- Shuts an encoder in at the back of a servo motor and lets its lead out; 20,000 a year.
- Datum: the rear shield's flat face, and axis; Z rearwards, Y up.
- Shield: 80 square, corners cut back to 26. M3 threads at (21.3, 35.3) and every 90°. A platform 68 across stands 2 high.
- M4 screw heads, 7 across and 4 high, on an 84 circle, 32° from X and every 90°.
- Flat gasket: 2 thick, to be squeezed to 1.5.
- Encoder: 55 across; its lead's slack loop, 52 across, reaches Z 27.7.
- Lead: 7 thick, leaving at the top with a forward lean. It has a flat rubber gasket, 1.5 thick and to be squeezed to 1.2, with a sleeve 9.8 across and 3 long, under a clamp plate 23 x 18.6 with two 2.2 thread-forming screws 18.4 apart, which reach in 4.4.
- Room: Z 50; 60 from the axis.
- Water jets, oil mist.

Glass-filled nylon, flame-retardant, is moulded with 2.5 mm walls and 0.6° of draft. The roof inside is at Z 30, 2.3 mm beyond the lead's loop.

Four stops 1.5 mm high stand at the screws, each round the outer quarter of its hole, so the gasket gets its 25% squeeze without a fine torque. At 0.5 N m a screw pulls 0.5 / (0.2 x 0.003) = 830 N, at most 54 MPa on a stop's 15.3 mm². The 1.1 N m usual for an M3 in metal would make that 120 MPa and could crush the nylon, so 0.5 N m is the limit. Notches 5.5 deep at the mouth clear the M4 heads and stay outside the sealed room.

On top, a hood 23 wide carries a seat sloping at 27°, which gives the lead its forward lean. The 9.5 mm bore presses the rubber sleeve on to the jacket. A slide cores this bore and a jig drills it to size, together with the 1.9 mm pilots for the clamp screws.

Left solid, the hood would sink and spoil its seat. It is cored from behind, with bosses left round the bore and the pilots, and the core never breaks into the sealed room.

CAD program (FreeCAD, mm):

```python
"""Encoder cover. Z 0 is its mouth, 1.5 behind the shield's flat face, so Z in the brief is 1.5 more than here."""

import math
import FreeCAD as App
import Part
from FreeCAD import Vector

FRAME = 80
HALF = FRAME / 2
RELIEF, LOBE_R = 26, 3  # corner reliefs, which clear the mounting bolts
COVER_SCREW = (21.3, 35.3)  # M3, in the four lobes that have no M4 head
COVER_GAP = 1.5
COVER_L, COVER_WALL, COVER_DRAFT, COVER_RELIEF_R = 31, 2.5, 0.6, 8
COVER_NOTCH, COVER_NOTCH_R, COVER_NOTCH_DEPTH = (31, 17), 5, 5.5  # room for the heads of the shield screws
COVER_HOLE = 3.3
HOOD_W, HOOD_FOOT, HOOD_SLOPE, SEAT_L, HOOD_END, HOOD_TAIL = 23, 40.8, 27, 17, 34.2, 44.3
HOOD_HOLE, HOOD_HOLE_DEPTH = 9.5, 12  # squeezes the gasket's sleeve on the lead
HOOD_UNDER, HOOD_WALL, RECESS_TO = 35, 1.4, 7.5
CLAMP_L = 18.6
CLAMP_SCREW_X = 9.2
CLAMP_PILOT = (1.9, 5.8)


def tan(degrees):
    return math.tan(math.radians(degrees))


def polar(r, degrees):
    return r * math.cos(math.radians(degrees)), r * math.sin(math.radians(degrees))


def turn(points, degrees):
    c, s = polar(1, degrees)
    return [(x * c - y * s, x * s + y * c, *r) for x, y, *r in points]


def around(points, count):
    return [p for k in range(count) for p in turn(points, k * 360 / count)]


def outline(points, z):
    """A closed outline with its corner radii, as a wire at that height."""
    bends = []
    for before, (x, y, *radius), after in zip([points[-1], *points], points, [*points[1:], points[0]]):
        corner = Vector(x, y, z)
        if not radius:
            bends.append([corner])
            continue
        r = radius[0]
        a = (Vector(before[0], before[1], z) - corner).normalize()
        b = (Vector(after[0], after[1], z) - corner).normalize()
        half = a.getAngle(b) / 2
        reach = r / math.tan(half)
        middle = corner + (a + b).normalize() * (r / math.sin(half) - r)
        bends.append([corner + a * reach, middle, corner + b * reach])
    edges = []
    for bend, following in zip(bends, [*bends[1:], bends[0]]):
        if len(bend) == 3:
            edges.append(Part.Arc(*bend).toShape())
        edges.append(Part.LineSegment(bend[-1], following[0]).toShape())
    return Part.Wire(edges)


def inset(points, by):
    """An anticlockwise outline with every side moved in by that much."""
    moved = []
    for before, (x, y, *radius), after in zip([points[-1], *points], points, [*points[1:], points[0]]):
        a = Vector(x - before[0], y - before[1], 0).normalize()
        b = Vector(after[0] - x, after[1] - y, 0).normalize()
        shift = Vector(-a.y - b.y, a.x + b.x, 0) * (by / (1 + a.dot(b)))
        moved.append((x + shift.x, y + shift.y, *[r - by * math.copysign(1, a.cross(b).z) for r in radius]))
    return moved


def drafted(points, z0, z1, degrees):
    """The solid of an outline at z0 whose walls lean in by the draft on their way to z1."""
    return Part.makeLoft([outline(points, z0), outline(inset(points, abs(z1 - z0) * tan(degrees)), z1)], True, True)


def box_outline(x0, y0, x1, y1, *radius):
    return [(x0, y0, *radius), (x1, y0, *radius), (x1, y1, *radius), (x0, y1, *radius)]


def frame_outline():
    return around([(HALF, RELIEF, LOBE_R), (RELIEF, RELIEF, COVER_RELIEF_R), (RELIEF, HALF, LOBE_R)], 4)


def fillet_top(shape, z, radius):
    return shape.makeFillet(radius, [e for e in shape.Edges if e.CenterOfMass.z > z - 0.01])


COVER_HOLES = around([COVER_SCREW], 4)
RIDGE, SEAT_MIDDLE = [(z, HOOD_FOOT + y) for z, y in (polar(SEAT_L, HOOD_SLOPE), polar(CLAMP_L / 2, HOOD_SLOPE))]  # z and y of the hood's highest edge, and of the lead
HOOD_SEAT = App.Placement(Vector(0, SEAT_MIDDLE[1], SEAT_MIDDLE[0]), App.Rotation(Vector(1, 0, 0), -90 - HOOD_SLOPE))
COVER_STOP = [COVER_SCREW, (RELIEF - 0.2, COVER_SCREW[1]), (RELIEF - 0.2, HALF - 0.2, LOBE_R), (COVER_SCREW[0], HALF - 0.2)]
CLAMP_SCREWS = [(-CLAMP_SCREW_X, 0), (CLAMP_SCREW_X, 0)]


def cover_body():
    """The cover's outside, as a solid."""
    side = [(0, HOOD_UNDER - 1), (HOOD_END, HOOD_UNDER), (HOOD_END, HOOD_TAIL), RIDGE, (0, HOOD_FOOT)]  # z and y
    profile = Part.makePolygon([Vector(-HOOD_W, y, z) for z, y in [*side, side[0]]])
    hood = Part.Face(profile).extrude(Vector(2 * HOOD_W, 0, 0))
    hood = hood.common(drafted(box_outline(-HOOD_W / 2, 0, HOOD_W / 2, FRAME), 0, HOOD_END, COVER_DRAFT))
    body = fillet_top(drafted(frame_outline(), 0, COVER_L, COVER_DRAFT), COVER_L, 0.6)
    body = body.fuse(hood).removeSplitter()
    stops = [Part.Face(outline(turn(COVER_STOP, angle), 0)).extrude(Vector(0, 0, -COVER_GAP)) for angle in range(0, 360, 90)]
    return body.multiFuse(stops).removeSplitter()


def cover_room():
    """All that is hollow from the mouth: the encoder's room, the notches with their cored lobes, and the screw holes."""
    (nx, ny), (sx, sy), inner, web = COVER_NOTCH, COVER_SCREW, HALF - COVER_WALL, 2.2
    quarter = [(inner, ny - web, 1.5), (nx - web, ny - web, COVER_NOTCH_R), (nx - web, RELIEF - 3.6, 1.5), (sx - 0.8, nx - 0.4, 1.5), (sx - 4, nx - 0.4, 2), (sx - 4, inner, 1.5)]
    notch = [(nx, ny, COVER_NOTCH_R), (HALF + 2, ny), (HALF + 2, nx), (nx, nx)]
    lobe = box_outline(nx + 0.9, ny + 0.9, inner + 0.2, RELIEF - web, 2.8)
    room = fillet_top(drafted(around(quarter, 4), 0, COVER_L - COVER_WALL, COVER_DRAFT), COVER_L - COVER_WALL, 1)
    hollows = []
    for angle in range(0, 360, 90):
        hollows.append(drafted(turn(notch, angle), 0, COVER_NOTCH_DEPTH, 1))
        hollows.append(drafted(turn(lobe, angle), COVER_NOTCH_DEPTH, COVER_L - COVER_WALL, COVER_DRAFT))
    for x, y in COVER_HOLES:
        hollows.append(Part.makeCone(COVER_HOLE / 2 + COVER_L * tan(0.55), COVER_HOLE / 2, COVER_L + COVER_GAP, Vector(x, y, -COVER_GAP)))
    return room.multiFuse(hollows).removeSplitter()


def slot(x, y, r, z):
    """A slot's outline in the seat's frame, from the point x, y towards the mouth."""
    a, b = Vector(x - r, y, z), Vector(x + r, y, z)
    c, d = Vector(x + r, y + CLAMP_L, z), Vector(x - r, y + CLAMP_L, z)
    return Part.Wire([
        Part.Arc(a, Vector(x, y - r, z), b).toShape(),
        Part.LineSegment(b, c).toShape(),
        Part.Arc(c, Vector(x, y + CLAMP_L + r, z), d).toShape(),
        Part.LineSegment(d, a).toShape(),
    ])


def hood_recess():
    """Cores the hood out from behind, outside the sealed room. It leaves the seat whole, and a boss round the lead's bore and each screw."""
    half, floor, roof = HOOD_W / 2 - COVER_WALL, HALF - COVER_L * tan(COVER_DRAFT), HOOD_TAIL - HOOD_WALL
    recess = drafted(box_outline(-half, floor, half, roof, 0.5), HOOD_END, RECESS_TO, COVER_DRAFT)
    for (x, y), d in (((0, 0), HOOD_HOLE), *[(p, CLAMP_PILOT[0]) for p in CLAMP_SCREWS]):
        r = d / 2 + HOOD_WALL
        boss = Part.makeLoft([slot(x, y, r, 0), slot(x, y, r - HOOD_HOLE_DEPTH * tan(2), -HOOD_HOLE_DEPTH)], True, True)
        recess = recess.cut(boss.transformed(HOOD_SEAT.toMatrix()))
    end = drafted(box_outline(-half, HOOD_UNDER - 3, half, roof, 0.5), HOOD_END, COVER_L, COVER_DRAFT)
    return recess.fuse(end).removeSplitter()


def seat_hole(x, y, d, depth):
    """A hole into the hood, square to its seat."""
    return Part.makeCylinder(d / 2, depth, Vector(x, y, -depth)).transformed(HOOD_SEAT.toMatrix())


cover = cover_body()
for hollow in (cover_room(), hood_recess()):
    cover = cover.cut(hollow)
cover = cover.cut(seat_hole(0, 0, HOOD_HOLE, HOOD_HOLE_DEPTH))
for x, y in CLAMP_SCREWS:
    cover = cover.cut(seat_hole(x, y, *CLAMP_PILOT))

result = cover.removeSplitter()
Part.show(result)
```
